Near the wrist, the forearm has a round hand hole in its top and another in its floor. Each needs a cover that carries one fitting for the gripper: an air union on top, a signal socket below. I'd like the same cover for both.

Measure from the hole's centre. The hole is 44 mm, in a 6 mm steel wall that is flat for 48 mm to either side. Four M4 threads sit on a 64 mm circle, at 45° to the forearm. Both fittings have an M16×1 neck, through the cover's centre, held by a thin nut 24 across flats on the inside. The union's neck is 20 long, the socket's 13.

The fittings see plugging by hand and a hose at 7 bar. Dusty hall, no washing. Two per robot make 120 a year.

The fitting and its nut should be tightened on the bench, since nobody can hold a nut inside the forearm. The nut is 27.7 mm over its corners and passes the 44 mm hole with 8 mm to spare all round, so the cover goes on complete.

It is a disc of 5 mm S235, laser cut and painted, 78 mm across. That covers the hole by 17 mm all round and stays on the wall's flat. The four screws are countersunk. An M4 countersink goes 2.2 mm deep and leaves 2.8 mm of plate under it, which 3 mm sheet would not.

The centre hole is 16.5 mm, a loose fit for the M16 neck, and the nut does the holding. Even the shorter neck, 13 mm, comes out 8 mm behind the plate, the height of the nut.

The model, in OpenSCAD:

```openscad
// Air cover.

$fn = 192;

HATCH_SCREW = 4;
CLEARANCE = 4.5;
COUNTERSINK = 2.24;  // of the thread's diameter, ISO 10642
PANEL_T = 5;
AIR_THREAD = 16;
HATCH_PCD = 64;
AIR_COVER_D = 78;
AIR_HOLE = AIR_THREAD + 0.5;
eps = 0.01;

module circle_of(pcd, count, start = 0) {
    for (k = [0 : count - 1])
        rotate([0, 0, start + 360 * k / count])
            translate([pcd / 2, 0, 0])
                children();
}

// Through hole with a 90 degree countersink in the top face.
module countersunk_hole(size, d, depth) {
    r = COUNTERSINK * size / 2;
    sink = r - d / 2;
    translate([0, 0, -eps])
        cylinder(d = d, h = depth + 2 * eps);
    translate([0, 0, depth - sink])
        cylinder(r1 = d / 2, r2 = r + eps, h = sink + eps);
}

module air_cover() {
    difference() {
        cylinder(d = AIR_COVER_D, h = PANEL_T);
        translate([0, 0, -eps])
            cylinder(d = AIR_HOLE, h = PANEL_T + 2 * eps);
        circle_of(HATCH_PCD, 4, 45)
            countersunk_hole(HATCH_SCREW, CLEARANCE, PANEL_T);
    }
}

air_cover();
```
